A wheel motor has a spring brake at its rear end, and an encoder must sit behind the brake on the same shaft. This part carries the encoder.

- The brake is 56 mm across. Three M3 screws on a 48 mm circle, at 60°, 180° and 300°, pass through this part and the brake into the motor.
- The encoder has two M3 screws 38 mm apart, at 90° and 270°, with ears 3 mm thick. Its screws are 6 mm long.
- The 8 mm shaft turns through the middle.
- A cap with a 63 mm bore slides over everything afterwards.
- The load is the encoder's 16 g and the clamping of the brake's screws.
- Dry, inside the cap. 80 a year.

The encoder's screws can't reach the motor, so they need threads of their own behind the brake. A flat disc gives them, and the brake's own screws clamp it, so it needs no further fixing.

I laser-cut it from 3 mm S235, zinc-plated, and tap two M3 holes. Three millimetres gives six turns of thread. After the 3 mm ears alone, though, 6 mm screws end flush with the far side, right against the brake's back, and a screw that is 0.2 mm too long bottoms there before it clamps the ear. So each encoder screw gets a 0.5 mm washer under its head, which keeps its tip 0.5 mm short of the brake and still leaves five turns.

The disc is 60 mm across. That covers the brake, leaves 4.3 mm of steel outside the 3.4 mm screw holes, and clears the cap by 1.5 mm all round. The 12 mm centre hole gives the shaft 2 mm on every side. The encoder's holes lie 30° from the nearest brake holes, about 12 mm away, so the screw heads stay clear of each other.

The part in build123d (millimetres):

```python
"""Encoder plate."""

import math
from build123d import *

CLEAR = {3: 3.4, 4: 4.5, 5: 5.5, 6: 6.6, 8: 9.0}  # clearance holes
STEEL = 3
BRAKE_PCD = 48
ENCODER_SCREWS = 38


def holes(points, d):
    """Round holes in the sketch that is being drawn."""
    with Locations(*points):
        Circle(d / 2, mode=Mode.SUBTRACT)


def circle_of(pcd, count, start=0):
    return [(pcd / 2 * math.cos(math.radians(start + k * 360 / count)), pcd / 2 * math.sin(math.radians(start + k * 360 / count))) for k in range(count)]


BRAKE_SCREWS = circle_of(BRAKE_PCD, 3, 60)
ENCODER_FEET = circle_of(ENCODER_SCREWS, 2, 90)

with BuildPart() as plate:
    with BuildSketch():
        Circle(30)
        holes([(0, 0)], 12)
        holes(BRAKE_SCREWS, CLEAR[3])
        holes(ENCODER_FEET, 3)  # tapped M3; a 0.5 mm washer under each screw's head keeps its tip off the brake
    extrude(amount=STEEL)

result = plate.part
```
